The base of a motor's encoder carries its spindle, optics and board. Distances run rearward from its seat on the motor, in mm. It centres in a 40 H7 register 7 deep and is held by four M4 on a 74 circle; an O-ring presses on the seat at 62 to 65 across. Two 19 x 5 spindle bearings, 6 apart, lie from 1 to 17. A glass disc 40 across turns from 21.5 to 22.5. A board 56 across lies at 25 on three M2.5 screws and two 2 mm dowels, on a 49 circle. A 4.9 x 5 emitter can with a 1.2 lens shines rearward through the disc at radius 17. A 5 mm contact passes through at radius 24. A cap of 59.9 bore seals round the base with a 1.5 mm O-ring and four M3 on the 74 circle. Speed is 3,000 rpm; 20,000 a year.

Everything the optics depend on should hang on one piece, so hub, posts, emitter seat and rim are one die casting in A380.

Spigot, seat and bearing bore are turned in one chucking, which puts the spindle on the motor's axis. The bore is 19.02, leaving a film for retaining compound, and its shoulder corner is 0.3 so that the bearing seats fully. The spigot is 6 long in the 7 deep register, so the flange, 84 across and 5 thick, seats first.

Board posts end at 25, and two are reamed for the dowels, which place the detector over the tracks. The emitter's seat puts its can's end at 19.5, 2 short of the disc and enough for its lens.

The rim is 59.3 across with a groove down to 57.6. In a bore of 59.9 this squeezes the 1.5 cord by 23%. Two notches in the spigot show how to set the spindle's slot for fitting.

CAD program (build123d, mm):

```python
"""Encoder base. Origin in the middle of its seat, with Z toward the motor: distances rearward are negative."""

import functools
import math
from build123d import *

DOWEL_D = 4
DOWEL_DEPTH = 7
STOCK = 0.5
CORE_DRAFT = 2
LEAD_IN, TOOL_R = 0.5, 0.5
METRIC = {2.5: (0.45, 2.05, 2.9), 3: (0.5, 2.5, 3.4), 4: (0.7, 3.3, 4.5), 5: (0.8, 4.2, 5.5), 8: (1.25, 6.8, 9)}
SPINDLE_BEARING = (10, 19, 5, 12.9)  # 6800
BASE_D = 84
BASE_T = 5
BASE_PCD = 74
BASE_M = 4
SPIGOT_D, SPIGOT_H, SPIGOT_BORE, SPIGOT_PLAY = 40, 6, 32, 0.03
MARK_W, MARK_DEPTH = 2, 1.2  # two notches in the spigot: with the keyway of the motor's shaft up, the spindle's drive slot is set to them for fitting
FEED_R = 24
FEED_ANGLE = 67.5
FEED_D = 5
RIM_D, RIM_BORE, RIM_H = 59.3, 54, 6
CORD_GROOVE = 2.1
RIM_ROOT = 57.6
BASE_HUB_D, BASE_HUB_END, BASE_SHOULDER_D = 26, -19, 16
SPINDLE_SEAT = -1
SPACER_L = 6
PACK_BORE = SPINDLE_BEARING[1] + 0.02  # H8, for retaining compound
PACK_CORNER_R = 0.3  # at that bore's shoulder: the most that a 6800's corner clears
PACK_END = SPINDLE_SEAT - 2 * SPINDLE_BEARING[2] - SPACER_L
TRACK_R = 17
EMITTER_D, EMITTER_L, EMITTER_POST_D, WIRE_SLOT, WIRE_SLOT_DEPTH = 5, 5, 9, 3, 8
BOARD_AT = -25
POST_PCD, POST_D, POST_M, POST_DEPTH, POST_ANGLE = 49, 5.5, 2.5, 5.5, 30
BOARD_PIN_D = 2
BOARD_PIN_DEPTH = 4
CAP_M = 3


def tan(degrees):
    return math.tan(math.radians(degrees))


def polar(radius, degrees):
    return radius * math.cos(math.radians(degrees)), radius * math.sin(math.radians(degrees))


def outline(corners, plane=Plane.XY):
    """A sketch through (x, y) corners; a third number rounds that corner."""
    if sum(a[0] * b[1] - a[1] * b[0] for a, b in zip(corners, corners[1:] + corners[:1])) < 0:
        corners = corners[::-1]
    with BuildSketch(plane) as sketch:
        Polygon(*[corner[:2] for corner in corners], align=None)
        for x, y, radius in (corner for corner in corners if len(corner) == 3):
            fillet(sketch.vertices().sort_by_distance((x, y, 0))[0], radius)
    return sketch.sketch


def section(corners):
    """Half of a round piece's section, in (radius, height) corners."""
    return outline(corners, Plane.XZ)


def drill_depth(size, depth):
    return depth + round(2 * METRIC[size][0] * 2) / 2


def tapped(size, depth, drilled=None):
    """A blind tapped hole with a countersunk mouth, from z = 0 down."""
    r, core, sink, floor = size / 2, METRIC[size][1] / 2, 0.05 * size, -(drilled or drill_depth(size, depth))
    with BuildPart() as hole:
        revolve(section([(0, 0), (r + sink, 0), (r, -sink), (r, -depth), (core, -depth), (core, floor), (0, floor)]), Axis.Z)
    return hole.part


def dowel_hole(diameter=DOWEL_D, depth=DOWEL_DEPTH):
    """Reamed H7, from z = 0 down."""
    r = diameter / 2
    with BuildPart() as hole:
        revolve(section([(0, 0), (r + 0.3, 0), (r, -0.3), (r, -depth), (r - 0.1, -depth), (r - 0.1, -depth - 1), (0, -depth - 1)]), Axis.Z)
    return hole.part


def core_pin(diameter, depth):
    """A cored hole, from z = 0 down."""
    with BuildPart() as pin:
        Cone(diameter / 2 - depth * tan(CORE_DRAFT), diameter / 2, depth, align=DOWN)
        fillet(pin.edges().group_by(Axis.Z)[0], 0.6)
    return pin.part


DOWN = (Align.CENTER, Align.CENTER, Align.MAX)
BACK = Rot(Y=180)
POST_FOOT = -BASE_T + 1.5
EMITTER_SEAT = BASE_HUB_END + EMITTER_L - 0.5


@functools.cache
def base_casting():
    """As it leaves the die, with stock on the faces that are machined."""
    flange, spigot, rim, hub = BASE_D / 2, SPIGOT_D / 2 + STOCK, RIM_D / 2 + STOCK, BASE_HUB_D / 2
    bore, shoulder, under, rim_end = SPINDLE_BEARING[1] / 2 - STOCK + 0.1, BASE_SHOULDER_D / 2 - STOCK, -BASE_T - STOCK, -BASE_T - RIM_H
    with BuildPart() as casting:
        revolve(section([(flange, STOCK), (flange - 0.2, under), (rim + 0.2, under, 0.8), (rim, rim_end), (RIM_BORE / 2 + 0.2, rim_end), (RIM_BORE / 2 - 0.2, POST_FOOT, 1.2),
                         (hub + 0.5, POST_FOOT, 1.2), (hub, BASE_HUB_END, 0.8), (shoulder - 0.15, BASE_HUB_END), (shoulder, PACK_END + STOCK), (bore - 0.55, PACK_END + STOCK, 0.5),
                         (bore, 0), (SPIGOT_BORE / 2 - 0.3, 0, 1.2), (SPIGOT_BORE / 2 + 0.1, SPIGOT_H + STOCK), (spigot, SPIGOT_H + STOCK), (spigot + 0.2, STOCK, 0.8)]), Axis.Z)
        with Locations((0, 0, POST_FOOT + 0.5)):
            for count, first in ((3, POST_ANGLE), (2, 0)):
                with PolarLocations(POST_PCD / 2, count, first):
                    Cone(POST_D / 2, POST_D / 2 + 0.6, POST_FOOT + 0.5 - BOARD_AT + STOCK, align=DOWN)
            with Locations((0, TRACK_R)):
                Cone(EMITTER_POST_D / 2, EMITTER_POST_D / 2 + 0.5, POST_FOOT + 0.5 - BASE_HUB_END, align=DOWN)
        with Locations(Pos(0, TRACK_R, BASE_HUB_END) * BACK):
            add(core_pin(EMITTER_D - 0.8, POST_FOOT - BASE_HUB_END - 1), mode=Mode.SUBTRACT)
        with BuildSketch(Plane.XY.offset(SPIGOT_H + STOCK)):
            Rectangle(SPIGOT_D + 4, MARK_W)
        extrude(amount=-MARK_DEPTH - STOCK, taper=10, mode=Mode.SUBTRACT)
    return casting.part


RIM_GROOVE = -BASE_T - RIM_H / 2
BASE_FRONT = [((SPIGOT_D - SPIGOT_PLAY) / 2 - LEAD_IN, SPIGOT_H), ((SPIGOT_D - SPIGOT_PLAY) / 2, SPIGOT_H - LEAD_IN), ((SPIGOT_D - SPIGOT_PLAY) / 2, 0, TOOL_R), (BASE_D / 2 + 1, 0)]
BASE_REAR = [(RIM_D / 2 - LEAD_IN, -BASE_T - RIM_H), (RIM_D / 2, -BASE_T - RIM_H + LEAD_IN), (RIM_D / 2, -BASE_T, TOOL_R), (BASE_D / 2 + 1, -BASE_T)]
BASE_BORE = [(PACK_BORE / 2 + LEAD_IN, 0), (PACK_BORE / 2, -LEAD_IN), (PACK_BORE / 2, PACK_END, PACK_CORNER_R), (BASE_SHOULDER_D / 2, PACK_END)]

with BuildPart() as base:
    add(base_casting())
    revolve(section([(BASE_BORE[0][0], SPIGOT_H), *BASE_FRONT, *BASE_REAR[::-1], (BASE_REAR[0][0], BOARD_AT), (BASE_SHOULDER_D / 2, BOARD_AT), *BASE_BORE[::-1]]), Axis.Z, mode=Mode.INTERSECT)
    with BuildSketch(Plane.XZ), Locations((RIM_ROOT / 2, RIM_GROOVE)):
        Rectangle(2, CORD_GROOVE, align=(Align.MIN, Align.CENTER))
    revolve(axis=Axis.Z, mode=Mode.SUBTRACT)
    with Locations(polar(FEED_R, FEED_ANGLE)):
        Hole(FEED_D / 2)
    with PolarLocations(BASE_PCD / 2, 4, 45):
        Hole(METRIC[BASE_M][2] / 2)
    with PolarLocations(BASE_PCD / 2, 4):
        Hole(CAP_M / 2)
    with PolarLocations(POST_PCD / 2, 3, POST_ANGLE), Locations(Pos(Z=BOARD_AT) * BACK):
        add(tapped(POST_M, POST_DEPTH), mode=Mode.SUBTRACT)
    with PolarLocations(POST_PCD / 2, 2), Locations(Pos(Z=BOARD_AT) * BACK):
        add(dowel_hole(BOARD_PIN_D, BOARD_PIN_DEPTH), mode=Mode.SUBTRACT)
    # seat of the emitter, and a slot for its leads
    with Locations((0, TRACK_R, EMITTER_SEAT)):
        Cylinder(EMITTER_D / 2, EMITTER_L, align=DOWN, mode=Mode.SUBTRACT)
    with BuildSketch(Plane.XY.offset(BASE_HUB_END)), Locations((0, TRACK_R + EMITTER_POST_D / 4)):
        SlotCenterToCenter(EMITTER_POST_D / 2, WIRE_SLOT, rotation=90)
    extrude(amount=WIRE_SLOT_DEPTH, mode=Mode.SUBTRACT)

result = base.part
```
